The hollow legs of a cutting cell's portal are closed at the back by a cover, which also takes the supply connections and a stop button. The same piece must fit the left and the right leg, with the connections on the outer side of each.

From the leg's centre line and its foot:
- The opening's frame is 980 mm wide and 2,525 mm high, with M6 nuts 472 mm to each side, at heights of 150, 1,260 and 2,370 mm. The cover bears on a 32 mm rim along each side; there is none at the head or the foot.
- A steel tube stands 85 mm behind the cover. It is 1,000 mm high, and its outer edge is 150 mm outward.
- Four M32 panel connectors or glands, with flanges of up to 42 mm and 41 mm nuts, low down.
- One 22 mm stop switch on the centre line, 1.2 to 1.4 m over the floor; the foot is 25 mm up.
- One 5 mm cable near the foot, in a grommet for an 8 mm hole.
- On the left leg the connectors carry 230 and 400 V, and on the right leg 24 V at most. On the left an earth lead ends on an M5 weld stud inside the cover, 270 mm inward and 440 mm up.
- Indoors, with metal dust; 120 a year.

One piece for both legs decides the shape. A flat sheet without folds can be turned over, which puts the connectors on the outer side of either leg. So the cover is 1.5 mm DC01, laser-cut and left flat, and the screw holes are symmetrical about the centre line. The rims behind it stiffen its long edges; the head and the foot are free between them, over 916 mm.

It measures 976 x 2,521 mm, 2 mm inside the frame all round, and weighs 29 kg. Six 7 mm holes take the M6 screws.

The four 32.3 mm connector holes stand 270 and 380 mm outward, at heights of 200 and 320 mm. The nearest flange is then 99 mm clear of the tube's edge, so the cables have a free way in. With 110 and 120 mm between centres a spanner fits round each nut.

The stop switch is at 1,300 mm, which is 1,325 mm over the floor. The cable hole is 20 mm above the foot.

The left leg's cover must be earthed, as a fault in a connector could make it live. Its M5 stud is welded to the inside after cutting, and the lug's seat is kept free of paint. The right leg's cover needs none.

CAD program (CadQuery, mm):

```python
"""Leg rear cover."""

import cadquery as cq

WIDTH = 6480
OPEN_W, OPEN_H = 4520, 2550
LEG_W = (WIDTH - OPEN_W) / 2
FOOT_T = 25
SKIN = 1.5
SHELL_H = OPEN_H - FOOT_T
SHELL_NUT_H = (150, 1260, 2370)
SHELL_NUT_IN = 18
SOCKET_SPOTS, STOP_H = [(x, h) for x in (270, 380) for h in (200, 320)], 1300  # outward from the leg's centre line, and up from its foot
CABLE_HOLE, CABLE_H = 8, 20  # for the 5 mm cable: the hole, and its height over the foot

REAR_SCREWS = [(way * (LEG_W / 2 - SHELL_NUT_IN), h) for way in (-1, 1) for h in SHELL_NUT_H]

cover = (
    cq.Workplane("XY")
    .center(0, SHELL_H / 2)
    .rect(LEG_W - 4, SHELL_H - 4)
    .extrude(SKIN)
    .edges("|Z")
    .fillet(3)
    .faces(">Z")
    .workplane(origin=(0, 0, 0))
    .pushPoints(REAR_SCREWS)
    .hole(7)
    .pushPoints([(0, CABLE_H)])
    .hole(CABLE_HOLE)
    .pushPoints(SOCKET_SPOTS)
    .hole(32.3)
    .pushPoints([(0, STOP_H)])
    .hole(22.3)
)

result = cover
```
